A tool hangs on a vertical wrist axle, held by a clevis. We need the clevis's top ear, the one that rests the weight on the bearing.

Datum is the axle's axis. The axle is 24.98 mm in diameter, with a 32 mm head that sits on top of the ear. A 35 mm spacer supports the ear from below. The clevis's back plate stands 115 mm from the axis, and two upright cheeks, 5 mm thick, lie 36 to 41 mm either side of it, from 28 mm out to the back plate. A second ear is 276 mm lower. On the side away from the tool a fixed plate stands 91 mm off, with bolt heads 7.5 mm high, level with this ear, that reach 75 mm to either side of the axis; the clevis swings 90 degrees each way past it, until a cheek lies on buffers. These give up to 18 mm, at 55 mm to the side of the axis. Tool and load weigh 1.1 kN and tilt the wrist with 820 N m. The wrist's friction springs, between the lower ear and the bearings' housing, press the clevis down with another 0.9 kN, and only the top ear holds it up. Forty per year.

The tilt reaches this ear as a side force, 820 N m / 0.276 m = 3.0 kN. On a 25 mm hole through 10 mm of plate that is 12 MPa. Weight and springs, 1.1 + 0.9 = 2.0 kN, bend the ear between the axle and the front edge of the cheeks: 2.0 kN x 28 mm on a section about 104 wide gives 32 MPa. So 10 mm of S355 is ample, and stiff enough to keep the axle upright.

It is laser-cut, since it is a flat outline that gets welded to back plate and cheeks. The axle's hole is reamed to 25 mm.

The ear is 110 mm wide over the cheeks, which leaves 14 mm outside each for a weld. It narrows to a rounded nose 36 mm in front of the axis. Turned 90 degrees aside, its edge is 55 mm from the axis, 36 mm short of the fixed plate and 28 mm short of the bolt heads. When the buffers give their full 18 mm, the clevis turns about 16.5 degrees further. Beside the heads the edge then stands 55 / cos 16.5° + 75 x tan 16.5° = 80 mm out, only 4 mm short of them, so the ear must not grow wider there.

CAD program (CadQuery, mm):

```python
"""Upper wrist ear."""

import cadquery as cq

LEAD_IN = 1
WRIST_BEARING = (25, 52, 16.25, 15, 13, 16, 14, 83, 93)  # 30205
EAR_T = 10
EAR_HALF = 55
EAR_NOSE = 36
EAR_TAPER = 35
CLEVIS_DEPTH = 115

side = [(EAR_HALF, CLEVIS_DEPTH), (EAR_HALF, EAR_TAPER), (EAR_NOSE - 7, -EAR_NOSE)]

result = (
    cq.Workplane("XY")
    .polyline(side + [(-x, y) for x, y in side[::-1]])
    .close()
    .extrude(EAR_T)
    .edges("|Z")
    .filter(lambda e: abs(e.Center().y - EAR_TAPER) < 1)
    .fillet(30)
    .edges("|Z")
    .filter(lambda e: abs(e.Center().y + EAR_NOSE) < 1)
    .fillet(34)
    .faces(">Z")
    .workplane(origin=(0, 0, EAR_T))
    .cskHole(WRIST_BEARING[0], WRIST_BEARING[0] + LEAD_IN, 90)
)
```
